The cylinder that extends our boom lies inside the boom tube and pushes off a cross pin at the tail. That pin is yours.

Measured from the tube's middle plane: the side walls are 6 mm thick with outer faces 60 mm out on each side, and have 25.25 mm holes. Between them sits the rod's eye, 107 mm wide, bore 25.1 mm. One end of the pin is closed by a 3 mm cap, held by an M8 × 16 screw in the pin's end.

The cylinder pushes with up to 41 kN and pulls with less; the load reverses with each stroke, but the eye hardly turns. It must come out from one side for service. 150 a year.

The eye nearly fills the tube, so the pin is loaded in shear at two planes, with little bending. At 24.94 mm diameter that is 41,000 / (2 × 489) = 42 MPa. The thin walls are worse off: 41,000 / (2 × 6 × 25) = 137 MPa of bearing pressure, which sets the diameter more than shear does.

The pin is turned from 42CrMo4, induction hardened, ground and plated. Shear alone would not ask for this steel. The hard surface is there for the reversing load, which would fret a soft pin and make it hard to draw.

A head 33 mm across and 4 mm thick stops it on one side. The shank is 120.3 mm long, 0.3 mm more than the tube's width, so the cap clamps the pin and not the tube. The end has 16 mm of M8 thread; 13 mm of it are used. With the cap off, the pin leaves toward its head.

The model, in build123d:

```python
"""Anchor pin, along z. z = 0 lies under the head, on the tube's outer face, 60 from the tube's middle plane; the shank runs toward -z."""

import math
from build123d import *

SPINE_T = 25
COLUMN_W = 100
SPINE_Y = COLUMN_W / 2 + SPINE_T  # outer face
LEG_T = 12
FORK_GAP = 140
HUB_W = 45
LUG_T = 8
BLOCK_HIGH = 80
BRACKET_T = 15
OUTER, MIDDLE, INNER = (120, 160, -100, 1345), (100, 130, 690, 2180), (80, 100, 1510, 3010)  # wide, high, from, to
CHEEK_T = 12
RING_T = 10
LIFT_LUG_T = 15
LIFT_LUG_GAP = 64
ROLLER_LUG_T = 8
PACKER_T = 10
TIP_GAP = INNER[0] + 2 * PACKER_T
ROCKER_T = 10
LINK_T = 20
KNEE_EYE_W = 20
KNEE_PLAY = 0.25
LINK_Y = (KNEE_EYE_W + LINK_T) / 2 + KNEE_PLAY
ROCKER_Y = LINK_Y + (LINK_T + ROCKER_T) / 2 + KNEE_PLAY
WRIST_T = 12
WRIST_GAP = 74
LOW_EAR = (55, 20)
YOKE_T = 15
YOKE_LOW = 77
PITCH = {3: 0.5, 4: 0.7, 5: 0.8, 6: 1, 8: 1.25, 10: 1.5, 12: 1.75, 16: 2, 20: 2.5}
PIN_FIT = 0.06
PIN_HEAD = 4
PIN_RIM = 4
PIN_FLOAT = 0.3
CAP_SCREW = 8
CAP_THREAD = 16
SNUG_D = 6
SNUG_UNDER = 4.5
SNUGGED = ("Pivot pin", "Rod eye pin", "Tip pin", "Rocker pin", "Link pin")
PINS = {  # diameter, grip
    "Pivot pin": (40, OUTER[0] + 2 * (CHEEK_T + RING_T)), "Cylinder foot pin": (30, 2 * SPINE_Y), "Rod eye pin": (30, LIFT_LUG_GAP + 2 * LIFT_LUG_T),
    "Anchor pin": (25, OUTER[0]), "Outer roller pin": (20, OUTER[0] + 2 * ROLLER_LUG_T), "Middle roller pin": (20, MIDDLE[0] + 2 * ROLLER_LUG_T),
    "Push pin": (20, TIP_GAP + 2 * CHEEK_T), "Tip pin": (30, TIP_GAP + 2 * CHEEK_T), "Rocker pin": (25, TIP_GAP + 2 * CHEEK_T),
    "Knee pin": (25, 2 * ROCKER_Y + ROCKER_T), "Link pin": (25, WRIST_GAP + 2 * WRIST_T), "Swing pin": (25, YOKE_LOW + YOKE_T - LOW_EAR[0]),
    "Outrigger pin": (35, BLOCK_HIGH + 2 * BRACKET_T), "Load pin": (25, FORK_GAP + 2 * LEG_T), "Tiller pin": (12, HUB_W + 2 * LUG_T)}


def aim(origin, axis, across=None):
    """A place whose z runs along axis."""
    return Location(Plane(origin, x_dir=across, z_dir=axis))


X, Y, Z = Vector(1, 0, 0), Vector(0, 1, 0), Vector(0, 0, 1)


def rounded(*corners):
    """A polygon whose corners (x, y, r) are rounded."""
    with BuildSketch() as flat:
        with BuildLine():
            Polyline(*[c[:2] for c in corners], close=True)
        make_face()
        for c in corners:
            if len(c) > 2 and c[2]:
                fillet([v for v in flat.vertices() if math.dist(c[:2], (v.X, v.Y)) < 1e-3], c[2])
    return flat.sketch


def profile(*points):
    """Half the section of a turned piece: (radius, z)."""
    return Plane.XZ * rounded(*points)


def holes(d, points, axis=Z, span=(-400, 400)):
    """Holes along an axis; points give the other two coordinates, in the order x, y, z."""
    middle = sum(span) / 2
    spots = [(middle, *p) if axis == X else (p[0], middle, p[1]) if axis == Y else (*p, middle) for p in points]
    with Locations(*[aim(p, axis) for p in spots]):
        Cylinder(d / 2, abs(span[1] - span[0]), mode=Mode.SUBTRACT)


def blind_thread(d, deep, mouths, way):
    """Blind tapped holes, drilled three pitches deeper."""
    core, end = (d - PITCH[d]) / 2, deep + 3 * PITCH[d]
    for mouth in mouths:
        place = aim(mouth, way)
        revolve(place * profile((0, 0), (d / 2, 0), (d / 2, deep), (core, deep), (core, end), (0, end + 0.6 * core)), axis=Axis(mouth, way), mode=Mode.SUBTRACT)


name = "Anchor pin"

d, grip = PINS[name]
r, head, end = (d - PIN_FIT) / 2, d / 2 + PIN_RIM, -grip - PIN_FLOAT
with BuildPart() as part:
    revolve(profile((0, end), (r - 1, end), (r, end + 1), (r, 0), (head, 0), (head, PIN_HEAD - 1), (head - 1, PIN_HEAD), (0, PIN_HEAD)))
    blind_thread(CAP_SCREW, CAP_THREAD, [(0, 0, end)], Z)
    if name in SNUGGED:
        holes(SNUG_D, [(0, -SNUG_UNDER)], X)

result = part.part
```
